- The upper jaw of a split clamp that grips two corrugated conduits on a robot arm, so that they neither slide nor twist there.
- Datum: the split face of the lower jaw, midway between the conduits. That face is 82 x 16 mm, its short side along the conduits.
- Conduits: 28 mm outside, axes 30 mm apart, lying in the split face. The lower jaw holds half of each.
- The lower jaw has M4 threads, 8.5 mm deep, 35.5 mm either side of the datum.
- The conduits pull with about hand force at every move.
- A fitter opens it with a hex key.
- 800 a year, for a machine shop without moulds.

To grip, the closed clamp has to be slightly smaller than the conduit. The half bores are 28 mm, but their centres lie 0.5 mm below the split, so each groove is only 13.5 mm deep and the jaws bite into the corrugations when they close.

It is milled from 6061 flat bar, 82 x 16 mm to match the lower jaw, and drilled in a jig. At 800 a year that is two grooves and two holes a piece, with no mould to pay for.

The height of 19 mm leaves 5.5 mm of metal over each conduit. Between the conduits 2 mm remains, which is all that their 30 mm spacing allows. The 4.5 mm screw holes stand outside the pair, with over 4 mm of wall to the grooves. M4 x 25 screws then enter the lower jaw by 6 mm. Powder coat finishes it.

The part in build123d (millimetres):

```python
"""Clamp cap. Its bores lie a little low, so that it bites into the corrugations."""

import math
from collections import namedtuple
from build123d import *

def top(z, x=0, y=0):
    return Plane((x, y, z), (1, 0, 0), (0, 0, 1))


def right(y, x=0, z=0):
    return Plane((x, y, z), (1, 0, 0), (0, -1, 0))


def rect(u0, u1, v0, v1):
    return [(u0, v0), (u1, v0), (u1, v1), (u0, v1)]


def corners(u, v):
    return rect(-u, u, -v, v)


def pair(u, v=0):
    return [(-u, v), (u, v)]


Holes = namedtuple("Holes", "face spots d depth head sink", defaults=(0, 0))  # drilled, with a counterbore of that head and sink
Taps = namedtuple("Taps", "face spots d depth pitch", defaults=(0,))  # depth of full thread; coarse unless a pitch is given
CLEAR = {3: 3.4, 4: 4.5, 5: 5.5, 6: 6.6, 8: 9, 10: 11, 12: 13.5, 14: 15.5}
DRILL_POINT = 140
CONDUIT_D, CONDUIT_SPAN, CLAMP_HALF, CLAMP_T, CLAMP_AXIS, CLAMP_CAP, CLAMP_PINCH = 28, 15, 41, 16, 26, 19, 0.5
CLAMP_CAP_TAPS = Taps(top(CLAMP_AXIS), pair(35.5), 4, 8.5)
CLAMP_CAP_HOLES = Holes(top(CLAMP_CAP), CLAMP_CAP_TAPS.spots, CLEAR[4], CLAMP_CAP + 1)


def fillet_points(points, radius=0):
    """For each corner of a closed polygon, the corner itself or the start, middle and end of the arc that rounds it."""
    out = []
    for before, here, after in zip(points[-1:] + points[:-1], points, points[1:] + points[:1]):
        corner, r = Vector(here[:2]), here[2] if len(here) > 2 else radius
        a, b = (Vector(before[:2]) - corner).normalized(), (Vector(after[:2]) - corner).normalized()
        half = math.acos(max(-1, min(1, a.dot(b)))) / 2
        if not r or half > math.radians(88):
            out.append([corner])
        else:
            run = r / math.tan(half)
            out.append([corner + a * run, corner + (a + b).normalized() * (r / math.sin(half) - r), corner + b * run])
    return out


def outline(points, radius=0):
    """A sketch from the corners of a polygon; a third number rounds that corner."""
    area = sum(a[0] * b[1] - a[1] * b[0] for a, b in zip(points, points[1:] + points[:1]))
    bends, edges = fillet_points(points if area > 0 else points[::-1], radius), []
    for bend, following in zip(bends, bends[1:] + bends[:1]):
        if len(bend) == 3:
            edges.append(Edge.make_three_point_arc(*bend))
        if (following[0] - bend[-1]).length > 1e-5:
            edges.append(Edge.make_line(bend[-1], following[0]))
    return Face(Wire(edges))


def turned(profile, face=Plane.XY):
    """A half section (radius, height) revolved about the face's normal."""
    with BuildPart() as part:
        revolve(Plane.XZ * outline(profile), Axis.Z)
    return part.part.moved(face.location)


def rod(d, low, high, face=Plane.XY):
    return turned(rect(0, d / 2, low, high), face)


def cut_at(face, spots, tool):
    with Locations(face), Locations(*spots):
        add(tool, mode=Mode.SUBTRACT)


def point(d):
    return d / 2 / math.tan(math.radians(DRILL_POINT / 2))


def drill(*patterns):
    for holes in patterns:
        mouth = [(holes.head / 2, 0), (holes.head / 2, -holes.sink), (holes.d / 2, -holes.sink)] if holes.head else [(holes.d / 2, 0)]
        cut_at(holes.face, holes.spots, turned([(0, 0), *mouth, (holes.d / 2, -holes.depth), (0, -holes.depth - point(holes.d))]))


def clamp_half(high, split):
    """One jaw of the conduit clamp, with its two half bores on the split."""
    with BuildPart() as part:
        extrude(outline(corners(CLAMP_HALF, CLAMP_T / 2)), amount=high)
        cut_at(right(0, z=split), pair(CONDUIT_SPAN), rod(CONDUIT_D, -CLAMP_T, CLAMP_T))
    return part.part


with BuildPart() as part:
    add(clamp_half(CLAMP_CAP, -CLAMP_PINCH))
    drill(CLAMP_CAP_HOLES)

result = part.part
```
